- Sets how hard a side roller presses on the rail of a camera carriage.
- Datum: underside of the 8 mm chassis plate of anodised aluminium, which has a 13 mm hole.
- The roller's top face lies 20 mm below. Its steel core is 16.4 mm across, and an M8 screw passes through roller, spacer and chassis to a heavy washer, 21 mm across and 4 mm thick, and a nut on top.
- Adjustment wanted: 1 mm toward or away from the rail, made with the carriage assembled.
- Side load: 160 N at the roller's middle, 28 mm below the datum.
- Wet and gritty.
- 48 a year.

Adjustment and spacing are combined in one turned piece. Its 12.96 mm spigot turns in the chassis hole, while the 8.1 mm screw hole is drilled 1 mm off centre. Turning the spacer therefore moves the roller up to 1 mm either way.

The body is 20 mm in diameter and 20 mm long, filling the gap exactly. Two flats, 17 mm apart and 10 mm high at the lower end, take a spanner. The spigot is 7.5 mm long in an 8 mm plate, so the washer bears on the plate and the screw locks the setting by friction.

The side load tips the joint with 4.5 N m. On the near edge of the body, 9 mm from the screw, 500 N of clamping resists that, little for an M8. Stainless steel keeps the spigot itself from rusting, which matters with a wall of only 1.4 mm at its thinnest. Wet aluminium corrodes against it, though, and can seize the spigot in its hole, so the spigot must go in with water-resistant grease to turn after a wet season.

CAD program (build123d, mm):

```python
"""Guide spacer. An eccentric: a spanner turns it in the chassis, and the roller's screw locks it.

z = 0 is its lower face, on the roller's core; the chassis plate's underside lies at z = 20.
"""

from build123d import *

DOWN = (Align.CENTER, Align.CENTER, Align.MAX)
CHASSIS_Z = 66
GUIDE_W = 16
GUIDE_Z = 30
ECCENTRIC, ECCENTRIC_D, ECCENTRIC_FLATS, ECCENTRIC_SPIGOT = 1, 20, (17, 10), (13, 7.5)  # turning a guide's spacer sets its preload by 1 each way


def half_section(*points):
    """Half of a round piece's section, as (radius, z)."""
    with BuildSketch(Plane.XZ) as section:
        outline(*points)
    return section.sketch


def outline(*points, mode=Mode.ADD):
    turning = sum(a[0] * b[1] - a[1] * b[0] for a, b in zip(points, points[1:] + points[:1]))
    return Polygon(*(points if turning > 0 else points[::-1]), align=None, mode=mode)


def holes(places, d, depth):
    with Locations(*places):
        Cylinder(d / 2, depth, align=DOWN, mode=Mode.SUBTRACT)


def slab(size, at=(0, 0, 0), r=0, mode=Mode.ADD):
    """A block that stands on a point, with round upright corners if r is given."""
    with BuildSketch(Plane(origin=at), mode=Mode.PRIVATE) as plan:
        RectangleRounded(size[0], size[1], r) if r else Rectangle(size[0], size[1])
    extrude(plan.sketch, size[2], mode=mode)


GUIDE_SPACER_L = CHASSIS_Z - GUIDE_Z - GUIDE_W


def guide_spacer_section():
    r, spigot, top = ECCENTRIC_D / 2, ECCENTRIC_SPIGOT[0] / 2 - 0.02, GUIDE_SPACER_L + ECCENTRIC_SPIGOT[1]
    return half_section((0, 0), (r, 0), (r, GUIDE_SPACER_L), (spigot, GUIDE_SPACER_L), (spigot, top - 0.3), (spigot - 0.3, top), (0, top))


flats, high = ECCENTRIC_FLATS
with BuildPart() as spacer:
    revolve(guide_spacer_section(), Axis.Z)
    for side in (-1, 1):
        slab((4, ECCENTRIC_D, high), (side * (flats / 2 + 2), 0, 0), mode=Mode.SUBTRACT)
    holes([(0, -ECCENTRIC, GUIDE_SPACER_L + ECCENTRIC_SPIGOT[1])], 8.1, GUIDE_SPACER_L + ECCENTRIC_SPIGOT[1])

result = spacer.part
```
